- Job: carries a powered broom ahead of a tracked carrier. It joins the upright sleeve in which the broom swings to the socket on the carrier's hitch.
- Datum: the sleeve's axis, and the top of a base plate on which the bar lies and is welded.
- Sleeve: 72 mm outside; a flange juts out from it 78 mm above the base plate.
- Socket: axis 355 mm behind the sleeve's; a 49.8 mm spigot passes down through the bar, and a 57 mm collar rests on its top.
- Load at the socket, when the broom's end strikes a kerb: 650 N·m up and down with 725 N·m sideways.
- Salt spray outside.
- 12 a year.

The strike bends the bar in both planes at once, so a closed section suits it. I take 76.2 × 50.8 mm S235 tube with a 2.1 mm wall, laid flat. It is wider than the 72 mm sleeve, so its side walls reach forward along the sleeve's rear half and can be welded there, and it stays well below the flange.

Just ahead of the socket the stresses are 650 / 8.9 = 73 MPa and 725 / 11.1 = 65 MPa. Together that is 138 MPa, against a yield of 235.

The tube is sawn to 383 mm, then milled. The front is coped to 72.3 mm diameter round the sleeve. A 50 mm hole through both walls takes the socket, so it can be welded above and below. Behind that hole 11 mm of wall remain.

The rear end is open, and paint won't reach far inside, so with paint alone salt spray would rust the 2.1 mm wall from within. After painting, the inside is therefore sprayed with cavity wax through that end, all the way to the sleeve; the lance has 11 mm on either side of the socket to pass.

CAD program (CadQuery, mm):

```python
"""Drawbar. It lies on the base plate, and its front end is coped and welded round the slew sleeve, so no sheet carries the broom.

z runs to the rear from the bar's front end, 8 mm behind the sleeve's axis; y points up from the bar's mid-height, 25.4 mm above the base plate.
"""

import cadquery as cq

WALL = 2.1
TUBE_R = 4
BEAM, DRAWBAR_W = 50.8, 76.2
SLIP = 0.3  # play of the cope round the sleeve, on the diameter
HITCH_Y = 355
DRAWBAR_YS = (8, HITCH_Y + 36)
SLEW_SLEEVE_D = 72


def box_tube(w, h, length, wall=WALL, r=TUBE_R):
    """Tube along z from 0 to length."""
    bore = (
        cq.Workplane("XY")
        .rect(w - 2 * wall, h - 2 * wall)
        .extrude(length)
        .edges("|Z")
        .fillet(r - wall)
    )
    return cq.Workplane("XY").rect(w, h).extrude(length).edges("|Z").fillet(r).cut(bore)


front, rear = DRAWBAR_YS
part = box_tube(DRAWBAR_W, BEAM, rear - front)  # the rear end stays open: cavity wax is sprayed in there after painting
for y, d in ((0, SLEW_SLEEVE_D + SLIP), (HITCH_Y, 50)):
    part = part.cut(
        cq.Workplane("XZ").center(0, y - front).circle(d / 2).extrude(BEAM, both=True)
    )

result = part
```
